Four elastic tapes run side by side behind a patient's fingers. Each is 20 mm wide and 1 mm thick, and they stand at a pitch of 21.5 mm, so the outer edges are 84.5 mm apart. Each is stretched with about 2.5 N. When the fingers spread or press unevenly, the tapes drift apart or ride over one another.

Design a piece that keeps them in line just behind the knuckles. It may be sewn to the two outer tapes. The inner two must stay free to stretch by a third of their length. It touches the skin, so it can have no hard edge. Indoor use, wiped with a damp cloth, 60 a year.

The tapes need holding sideways but not lengthways, so I use a plain band of webbing that crosses all four and is sewn only to the outer two. The inner tapes slide inside it as they stretch.

The webbing is 25 mm wide and 1 mm thick. It passes over the palm side of the tapes. Each end folds round the outer edge and runs 45 mm back behind the tapes, so that the two overlap by 5.5 mm behind the middle. The stitches in the outer tapes go through three layers, and the cut ends lie on the side away from the fingers.

The blank is about 184 mm long. Cutting it by laser seals the edges, so they need no hem. It is folded round a form before sewing, so that both folds sit at the same distance from the middle.

Ends of 20 mm, the width of an outer tape, would hold only the outer two sideways. With nothing behind them, the inner two could still shift in the 44.5 mm between the outer ones, and ride over one another or over the folded ends. That is why the ends meet behind the middle. A row of stitches goes through the webbing alone there, in the 1.5 mm gap between the inner tapes, and the stitches in each outer tape reach its inner edge. Each inner tape then slides in a pocket of its own.

The model, in CadQuery:

```python
"""Cross band. Across the four tapes, whose palm face is at y = 0; its ends are folded behind them, and overlap in the middle."""

import math
import cadquery as cq

TAPE_T = 1
BAND_W = 20
BAND_PITCH = 21.5
PANEL_W = 3 * BAND_PITCH + BAND_W
WEBBING_W = 25
CROSS_FOLD_R = 1.5
CROSS_END = 45  # from each fold; a row of stitches at x = 0 goes through both ends, between the inner tapes
LAYER_GAP = 0.05  # between the two ends


def polar(radius, angle, centre=(0, 0)):
    return centre[0] + radius * math.cos(math.radians(angle)), centre[1] + radius * math.sin(math.radians(angle))


def headings(posts):
    """The direction of each straight of a band laid round posts (x, y, radius); a positive radius turns it left."""
    return [math.degrees(math.atan2(b[1] - a[1], b[0] - a[0]) - math.asin((b[2] - a[2]) / math.dist(a[:2], b[:2]))) for a, b in zip(posts, posts[1:])]


def ribbon(posts, thickness):
    """The section of a strip whose middle runs round the posts; the first and last, of radius 0, are its ends."""
    ways = headings(posts)
    sides = []
    for side in (-thickness / 2, thickness / 2):
        sides.append([[polar(p[2] + side, way - 90, p) for p in pair] for way, pair in zip(ways, zip(posts, posts[1:]))])
    inner, outer = sides

    section = cq.Workplane("XY").moveTo(*inner[0][0]).lineTo(*inner[0][1])
    for start, end in inner[1:]:
        section = section.tangentArcPoint(start, relative=False).lineTo(*end)
    section = section.lineTo(*outer[-1][1]).lineTo(*outer[-1][0])
    for start, end in outer[-2::-1]:
        section = section.tangentArcPoint(end, relative=False).lineTo(*start)
    return section.close()


back = -1.5 * TAPE_T
behind = back - (TAPE_T + LAYER_GAP) * CROSS_END / (PANEL_W - CROSS_END)  # the last end slants to pass behind the first
posts = [(PANEL_W / 2 - CROSS_END, back, 0), *[(k * PANEL_W / 2, back + CROSS_FOLD_R, CROSS_FOLD_R) for k in (1, -1)], (CROSS_END - PANEL_W / 2, behind, 0)]
band = ribbon(posts, TAPE_T).extrude(WEBBING_W)

result = band
```
